This cover forms the 7 bar air chamber between a diaphragm pump's centre block and one diaphragm; 10,000 a year serve both ends, turned about the vertical axis. Taking the block's gasketed 134 mm face and the 18 mm shaft's axis as datum, it meets four M8 screws on a 104 mm circle at 45°, a 9.5 mm airway 20 mm up, a 16 mm piston that stops on it 39 mm up, and, 17 mm to one side, a 5 mm moving pin 35 mm up and a 4 mm airway 21 mm up that must feed the piston. At 41.5 mm it clamps the diaphragm to 2.5 mm against the 230 mm fluid cover, with a 5 mm bead on a 189 mm circle and eight M8 bolts on a 208 mm circle, the first 22.5° from the vertical, and a 30 mm bumper round the shaft lands 6.5 mm from the datum.

At 10,000 a year a dish with even walls suits pressure die casting, in A380. Its ribs and nut pockets all draw along the shaft's axis, so the die needs no slides. The faces, bead groove and air channel are milled, and the cover is painted.

The sloping wall is about 5 mm thick and the floor 6.5 mm. Pressure inside the bead pulls each rim bolt with π × 94.5² × 0.7 / 8 = 2.5 kN. Its nut sits in a hexagonal pocket with 9.5 mm of metal under it, and a long rib ties each nut boss to the wall. The pocket holds the nut, so the bolt is tightened from one side.

A 4 × 2.5 mm channel leads pilot air to the piston. It has a branch to each side, and there are two pin holes, so one casting fits both ends; the gasket blanks the spare pair.

CAD program (build123d, mm):

```python
"""Air cover."""

from functools import cache
from math import cos, radians, sin
from build123d import *

DRAFT = 1.5
BLOCK_R = 67
TIE_R = 52
TIES = [(TIE_R * cos(radians(a)), TIE_R * sin(radians(a))) for a in range(45, 360, 90)]
SHAFT_D = 18
AIRWAY_D = 9.5
AIRWAY_Z = 20
PILOT_Y = 17
PILOT_AIRWAY_D = 4
PILOT_AIRWAY_Z = 21
PISTON_Z = 39
PIN_Z = 35
PIN_HOLE = 7
CHANNEL_DEPTH = 2.5
PILOT_CHANNEL = [(PILOT_Y, PILOT_AIRWAY_Z), (0, PISTON_Z), (-PILOT_Y, PILOT_AIRWAY_Z)]  # in the air cover, from the pilot airway to the piston's back
RIM_R = 115
BOLT_R = 104
BOLT_HOLE = 9
FLANGE_T = 6
BOLT_ANGLES = [22.5 + 45 * k for k in range(8)]
BOLTS = [(BOLT_R * cos(radians(a)), BOLT_R * sin(radians(a))) for a in BOLT_ANGLES]
AIR_COVER_H, AIR_FLOOR_T, NUT_SEAT = 41.5, 6.5, 32
CLAMP_R = 90
BEAD_R = 94.5
BEAD_D = 5
BEAD_DEPTH = 0.75
AIR_HOLES = [(SHAFT_D + 2, [(0, 0)]), (BOLT_HOLE, TIES), (AIRWAY_D, [(0, AIRWAY_Z)])]
AIR_COVER_HOLES = [*AIR_HOLES, (PIN_HOLE, [(PILOT_Y, PIN_Z), (-PILOT_Y, PIN_Z)])]  # one cover suits both ends: the gasket blanks the spare pin hole and channel
CUT = Mode.SUBTRACT


def outline(*corners):
    """A polygon; a third number rounds that corner."""
    with BuildSketch() as s:
        with BuildLine():
            Polyline([c[:2] for c in corners], close=True)
        make_face()
        for c in corners:
            if len(c) == 3:
                fillet(s.vertices().sort_by_distance(c[:2])[0], c[2])
    return s.sketch


def turned(*corners, plane=Plane.XY):
    """A round body about the plane's x axis, from corners (along, radius)."""
    with BuildPart() as p:
        with BuildSketch(plane):
            add(outline(*corners))
        revolve(axis=Axis(plane.origin, plane.x_dir))
    return p.part


def rib(corners, root, tip):
    """A rib in the xy plane, from its outline (x, y); it thins from root to tip, each (x, thickness)."""
    with BuildPart() as p:
        with BuildSketch():
            add(outline(*corners))
        extrude(amount=root[1], both=True)
        with BuildSketch(Plane.XZ):
            add(outline((root[0], -root[1] / 2), (tip[0], -tip[1] / 2), (tip[0], tip[1] / 2), (root[0], root[1] / 2)))
        extrude(amount=-2 * RIM_R, mode=Mode.INTERSECT)
        fillet([e for e in p.edges() if (e @ 0).Z * (e @ 1).Z > 0 and abs(e.center().X - root[0]) > 0.1], 0.38 * tip[1])
    return p.part


def around(angles):
    return Locations(*[Rot(a, 0, 0) for a in angles])


def bead_groove():
    """A groove on x = 0 for half of the diaphragm's rim bead.."""
    return turned(*[(x, BEAD_R + s * BEAD_D / 2) for x, s in ((-1, -1), (BEAD_DEPTH, -1), (BEAD_DEPTH, 1), (-1, 1))])


@cache
def air_chamber():
    """The room inside the air cover.."""
    with BuildPart() as p:
        add(turned((AIR_COVER_H + 1, 0), (AIR_FLOOR_T, 0), (AIR_FLOOR_T, 62, 2), (11, 62.5, 3),
                   (AIR_COVER_H - 3.5, CLAMP_R - 1.5), (AIR_COVER_H, CLAMP_R + 1), (AIR_COVER_H + 1, CLAMP_R + 1.5)))
    return p.part


@cache
def air_cover_body():
    """The outside of the air cover: x from its face on the block."""
    back = AIR_COVER_H - FLANGE_T
    with BuildPart() as p:
        add(turned((0, 0), (0, BLOCK_R - 0.5), (9, BLOCK_R, 3), (back, 94.5, 2), (back, 100.3, 1), (26, 100.8, 1.2), (26, 104, 1.2), (back, 104.5, 1),
                   (back, RIM_R - 0.3, 1.5), (AIR_COVER_H, RIM_R), (AIR_COVER_H, 0)))
        with around(BOLT_ANGLES):  # nut bosses on long ribs
            add(Pos(0, BOLT_R) * turned((23.5, 0), (23.5, 10, 1), (back + 1, 10.5), (back + 1, 0)))
            add(rib([(3, 60), (3, 67), (25, 95.5), (back + 1, 96), (back + 1, 60)], (back + 1, 5), (2, 3)))
        with around(range(45, 360, 90)):  # swellings round the screw heads
            add(Pos(0, BLOCK_R - 9) * turned((2, 0), (2, 11.5, 2), (18, 12.2), (18, 0)))
        with around([a + 22.5 for a in BOLT_ANGLES]):  # short ribs midway between the nut bosses
            add(rib([(20, 72), (20, 80, 3), (27.5, 102.5), (back + 1, 102.5), (back + 1, 72)], (back + 1, 4.4), (19, 3)))
    return p.part


@cache
def nut_pockets():
    with BuildPart() as p:
        with BuildSketch(Plane.YZ.offset(NUT_SEAT)):
            with PolarLocations(BOLT_R, len(BOLTS), BOLT_ANGLES[0]):
                RegularPolygon(6.7, 6, major_radius=False, rotation=30)
        extrude(amount=-10, taper=-DRAFT)
    return p.part


@cache
def make_air_cover():
    with BuildPart() as p:
        add(air_cover_body())
        for room in (air_chamber(), nut_pockets(), Pos(AIR_COVER_H) * Rot(0, 0, 180) * bead_groove()):
            add(room, mode=CUT)
        with BuildSketch(Plane.YZ):
            for d, places in AIR_COVER_HOLES:
                with Locations(*places):
                    Circle(d / 2)
        extrude(amount=AIR_FLOOR_T, mode=CUT)
        for ends in (PILOT_CHANNEL[:2], PILOT_CHANNEL[1:]):
            with BuildSketch(Plane.YZ):
                SlotArc(Edge.make_line(*ends), PILOT_AIRWAY_D)
            extrude(amount=CHANNEL_DEPTH, mode=CUT)
        with BuildSketch(Plane.YZ.offset(NUT_SEAT)):
            with Locations(*BOLTS):
                Circle(BOLT_HOLE / 2)
        extrude(amount=AIR_COVER_H - NUT_SEAT, mode=CUT)
    return p.part


result = make_air_cover()
```
